The swivel bearings of a caster need a housing that goes into a welded frame afterwards. The frame offers a socket 29 mm high with a 48.3 mm bore, chamfered 0.5 mm at both ends; take its lower face as zero, up positive. Two plates 56.3 mm apart flank the place below it, down to −10 mm. Two 6004 bearings (20 × 42 × 12 mm) sit with their undersides at −4 and +40 mm. Above the upper one come a 30 mm washer, 6 mm thick, and an M12 locknut 14.4 mm high, which should be shielded from the side. The wheel trails 55 mm and pushes up, at worst with an estimated 2.25 kN. The socket is as welded and won't be machined. Use is indoors, and ten housings are needed a year.

Bearing seats must be round and in line, and a welded socket is neither. The housing is therefore turned complete from 6061 and bonded in. Its 48 mm outside leaves 0.15 mm all round for a gap-filling adhesive.

The adhesive shouldn't carry the upward load. A 54 mm flange, 4 mm thick, bears on the socket's lower face: 2.25 kN on about 380 mm² is 6 MPa. It passes between the two plates with 1.15 mm on each side.

The load's 55 mm offset makes 124 N m. Over the 44 mm between the bearings that is 2.8 kN on each, within a 6004's static rating of about 5 kN.

Both seats are 0.02 mm under 42 mm, for a press fit, with a 37 mm shoulder between them. Above the upper seat the bore opens to 42.5 mm, so the bearing drops in freely. The tube ends at +75 mm, 2.6 mm above the nut.

CAD program (CadQuery, mm):

```python
"""Swivel tube. The socket's lower face, zero in the brief, is at z = 207 here; up is positive in both."""

import cadquery as cq

N7 = 0.02
SWIVEL_D = 48
SWIVEL_FLANGE = 207
SWIVEL_TOP = 282
SWIVEL_SEATS = (203, 247)  # undersides of the two 6004 bearings
SWIVEL_OUTSIDE = [(54, SWIVEL_SEATS[0]), (54, SWIVEL_FLANGE), (SWIVEL_D, SWIVEL_FLANGE), (SWIVEL_D, SWIVEL_TOP)]
SWIVEL_INSIDE = [(42 - N7, SWIVEL_SEATS[0]), (42 - N7, 215), (37, 215), (37, SWIVEL_SEATS[1]), (42 - N7, SWIVEL_SEATS[1]), (42 - N7, 259), (42.5, 260), (42.5, SWIVEL_TOP)]
CHAMFER = 0.5

result = (
    cq.Workplane("XZ")
    .polyline([(d / 2, z) for d, z in SWIVEL_OUTSIDE + SWIVEL_INSIDE[::-1]])
    .close()
    .revolve(360, (0, 0, 0), (0, 1, 0))
    .faces("<Z or >Z")
    .edges()
    .chamfer(CHAMFER)
)
```
